Two M5 bolts clamp a soft copper arm to a copper lug in a vacuum pump. Their nuts must not dig into the arm. Design what goes between.

All distances are from the pump's axis along the arm, or from the arm's mid-height. The arm is 5 mm thick, 32 mm high and ends at 96 mm. The bolts pass at 78 mm, 8 mm above and below the middle. On the far side the lug touches the arm from 86.6 mm to its end, and a clamp's heel presses at 65 to 68 mm. The spring washers under the nuts are 9.2 mm across, and the nuts are tightened only until these are flat.

The piece sits in high vacuum with oil vapour, below 100 °C, in the path of the gas, so keep it thin and no taller than the arm. Yearly need: 300.

Alone, each washer would press on about 43 mm² of copper round its hole. A flat plate of 304 touches the arm over about 780 mm², but does not load all of that evenly. Through 2 mm, at 45°, each load spreads to a ring about 13.2 mm across, or about 113 mm²: 2.6 times what the washer has alone. It is harder than the arm, needs no coating in oil vapour, and is laser cut from 2 mm sheet, which adds little to what the gas sees from above.

It is 32 mm high, like the arm, and 26 mm long, from 69 to 95 mm. The outer end matters most: the bolts are at 78 mm, but the lug only begins at 86.6. By reaching to 95 mm the plate backs the arm over 8.4 mm of that contact, where the heat crosses.

Two 5.5 mm holes, 16 mm apart, pass the M5 bolts with 0.5 mm of play. The corners have a 1 mm radius, so they have no points to catch gloves. The radius does not blunt the edges of the two faces, which the laser leaves sharp: deburr them all round, and at the holes, so that they do not cut gloves or scratch the plated arm during cleaning.

The part in CadQuery (millimetres):

```python
"""Backing plate."""

import cadquery as cq

ARM_H = 32
CLAMP_END = 95
BACKING_T = 2
BACKING_L = 26
BOLT_X, BOLT_PITCH, BOLT_HOLE = -78, 16, 5.5  # the nuts just flatten their spring washers, as the copper is soft

result = (
    cq.Workplane("XY")
    .center(BACKING_L / 2 - CLAMP_END, 0)
    .rect(BACKING_L, ARM_H)
    .extrude(BACKING_T)
    .edges("|Z")
    .fillet(1)
    .cut(
        cq.Workplane("XY")
        .pushPoints([(BOLT_X, -BOLT_PITCH / 2), (BOLT_X, BOLT_PITCH / 2)])
        .circle(BOLT_HOLE / 2)
        .extrude(BACKING_T)
    )
)
```
